This shaft takes the drive from the last spur gear in a robot's wrist to the input sleeve of the reducer that bends the wrist. Positions run outward along the bending axis from the wrist's middle plane. The reducer's sleeve, bore 17 mm, lies from 38 to 87 mm and is the only thing that carries the shaft. A 25 mm hole leads through the wall from 89 to 105 mm. The 60-tooth, module 2 gear, also bored 17 mm, stands from 114 to 132 mm, and a cover leaves room to 138 mm. Both bores have 5 mm keyways. Peak torque is 24 N·m, in both directions, at up to 1,650 rpm in oil. One goes into each robot, 1,000 a year.

With no bearing of its own, the shaft must sit firmly in the sleeve and carry the gear overhung. The tooth load is 24 / 0.06 = 400 N, or about 430 N with its radial part. It acts 37 mm beyond the sleeve, which makes 16 N·m of bending and 33 MPa on 17 mm. That is low; the reversing keys, at about 130 MPa on their flanks, are why it is tempered 42CrMo4.

A 21 mm collar from 87 to 114 mm fills the space between sleeve and gear. It gives both a shoulder and passes the wall's hole with 2 mm all round. As 21 mm is the bright bar's size, only the ends are turned, to 17.01 mm.

Circlips at 38 and 132 mm hold sleeve and gear against the collar, so the shaft can't wander. Keyways 16 mm long are milled at 70 and 123 mm. The shaft ends at 34 and 136 mm, just beyond its clips.

The part in FreeCAD (millimetres):

```python
"""Bend shaft."""

import FreeCAD as App
import Part
from FreeCAD import Vector

EDGE = 0.5  # chamfer of turned edges
PRESS = 0.02
SMALL_KEY = (5, 5, 16, 3)  # width, height, length, depth
CIRCLIP = {17: (16.2, 1)}  # DIN 471: groove, thickness
GROOVE_PLAY = 0.1
SHAFT_D, COLLAR_D = 17, 21
SHAFT_SEAT = SHAFT_D + PRESS / 2  # k5: tight in a bearing, a transition fit in a keyed hub
CHEEK_SEAT = 89
GEAR_SEAT = 114
CHEEK_WHEEL_END = 18
GEAR_END = GEAR_SEAT + CHEEK_WHEEL_END
GEAR_KEY = (GEAR_SEAT + GEAR_END) / 2
BEND_SHAFT = (34, (SHAFT_SEAT, CHEEK_SEAT - 2), (COLLAR_D, GEAR_SEAT), (SHAFT_SEAT, GEAR_END + 4))
BEND_SHAFT_KEY, BEND_SHAFT_CLIP = 70, 38


def step_line(steps):
    """(radius, z) along a step table, with a chamfer on each edge that stands out."""
    line, start = [], steps[0]
    radii = [0] + [d / 2 for d, _ in steps[1:]] + [0]
    for k, (_, end) in enumerate(steps[1:], 1):
        r = radii[k]
        line += [(r - EDGE, start), (r, start + EDGE)] if r > radii[k - 1] else [(r, start)]
        line += [(r, end - EDGE), (r - EDGE, end)] if r > radii[k + 1] else [(r, end)]
        start = end
    return line


def turn(steps):
    """Revolves a step table."""
    corners = [(0, steps[0]), *step_line(steps), (0, steps[-1][1])]
    points = [Vector(r, 0, z) for r, z in corners]
    profile = Part.Face(Part.makePolygon(points + points[:1]))
    return profile.revolve(Vector(0, 0, 0), Vector(0, 0, 1), 360)


def key_seat(d, z):
    """Closed keyway on the +x side of a shaft."""
    width, height, length, depth = SMALL_KEY
    x, r = d / 2 - depth, width / 2
    low, high = z - length / 2, z + length / 2
    a, b = Vector(x, -r, low + r), Vector(x, -r, high - r)
    c, e = Vector(x, r, high - r), Vector(x, r, low + r)
    slot = Part.Wire([
        Part.LineSegment(a, b).toShape(),
        Part.Arc(b, Vector(x, 0, high), c).toShape(),
        Part.LineSegment(c, e).toShape(),
        Part.Arc(e, Vector(x, 0, low), a).toShape(),
    ])
    return Part.Face(slot).extrude(Vector(height, 0, 0))


def circlip_groove(d, face, way=1):
    """Diameter, start and end of the groove for a circlip that lies against a face."""
    return (CIRCLIP[d][0], *sorted((face, face + way * (CIRCLIP[d][1] + GROOVE_PLAY))))


def groove(d, start, end):
    base = Vector(0, 0, start)
    return Part.makeCylinder(d, end - start, base).cut(Part.makeCylinder(d / 2, end - start, base))


shaft = turn(BEND_SHAFT)
for clip in (circlip_groove(SHAFT_D, GEAR_END), circlip_groove(SHAFT_D, BEND_SHAFT_CLIP, -1)):
    shaft = shaft.cut(groove(*clip))
for station in (BEND_SHAFT_KEY, GEAR_KEY):
    shaft = shaft.cut(key_seat(SHAFT_D, station))

result = shaft
Part.show(result)
```
